First gear of the drive in a toy robot's foot, on the shaft of a small DC motor.
- Shaft: 2 mm, with a straight knurl, 9 mm long from the can's face.
- It drives a wheel of 30 teeth, module 0.5, 20 degrees, shifted in by 0.45 module, at 9.5 mm between centres. Ratio 3.75 to 1.
- The wheel's teeth lie 2.6 to 5.6 mm from the can's face. The wheel can float 0.15 mm outward.
- Room: 7.2 mm in diameter, from 2.2 mm off the can's face to the end of the shaft.
- 9,000 rpm in play; 2 N mm when stalled.
- Quiet, greased once, never serviced.
- 200,000 a year, two per robot.

A ratio of 3.75 against 30 teeth gives 8 teeth. A plain 8-tooth pinion is badly undercut, so I shift the profile out by 0.45 module, which also matches the wheel at the standard centre distance. With full-height tips the teeth would then end almost in a point. Shortened by 0.15 mm, to 5.15 mm across, they keep a land of 0.3 mm.

The load is small: 2 N mm at a 2 mm pitch radius is 1 N. That allows moulded acetal, which runs quietly at this speed. The bore is 1.96 mm, pressed over the knurl, and 0.6 mm of material is left under the tooth roots. The pinion is 3.3 mm long, so the wheel keeps its full 3 mm of contact when it floats outward. It is one plain toothed prism with no hub.

CAD program (build123d, mm):

```python
"""Motor pinion. z = 0 is its end toward the motor, 2.6 mm from the can's face; +z runs to the end of the shaft."""

import math
from build123d import *

def polar(radius, angle, centre=(0, 0)):
    return centre[0] + radius * math.cos(math.radians(angle)), centre[1] + radius * math.sin(math.radians(angle))


MODULE, PRESSURE_ANGLE, SHIFT, BACKLASH = 0.5, 20, 0.45, 0.1
STAGES = [(8, 30), (10, 36), (10, 36)]  # 48.6 to 1
SHAFT_D = 2
PRESS = 0.04
GEAR_W = 3
GEAR_HUB_R = 2.4


def tip_radius(teeth):
    """Pinions are shifted out and their tips shortened; wheels are shifted in."""
    return MODULE * (teeth / 2 + (SHIFT + 0.7 if teeth < 17 else 1 - SHIFT))


def toothed(teeth):
    """The outline of an involute gear with a tooth on +x."""
    shift, angle, pitch = SHIFT if teeth < 17 else -SHIFT, math.radians(PRESSURE_ANGLE), MODULE * teeth / 2
    base, root, tip = pitch * math.cos(angle), pitch + MODULE * (shift - 1.25), tip_radius(teeth)
    involute = lambda a: math.tan(a) - a
    thick = MODULE * (math.pi / 2 + 2 * shift * math.tan(angle)) - BACKLASH * (0.2 if teeth < 17 else 0.8)
    half = lambda r: math.degrees(thick / 2 / pitch + involute(angle) - involute(math.acos(min(base / r, 1))))
    radii, edges = (max(base, root), (max(base, root) + tip) / 2, tip), []
    for middle in (k * 360 / teeth for k in range(teeth)):
        rising, falling = ([polar(r, middle + way * half(r)) for r in radii] for way in (-1, 1))
        feet = [polar(root, middle + turn) for turn in (-half(root), half(root), 360 / teeth - half(root))]
        edges += [Edge.make_three_point_arc(*rising), Edge.make_line(rising[2], falling[2]), Edge.make_three_point_arc(*falling), Edge.make_line(*feet[1:])]
        if root < base:
            edges += [Edge.make_line(feet[0], rising[0]), Edge.make_line(falling[0], feet[1])]
    return Face(Wire(edges))


layers = [(STAGES[0][0], 0, GEAR_W + 0.3)]
bore = SHAFT_D - PRESS

with BuildPart() as part:
    for teeth, low, high in layers:
        with BuildSketch(Plane.XY.offset(low)):
            add(toothed(teeth) if teeth else Face(Wire.make_circle(GEAR_HUB_R)))
        extrude(amount=high - low)
    Cylinder(bore / 2, 30, mode=Mode.SUBTRACT)

result = part.part
```
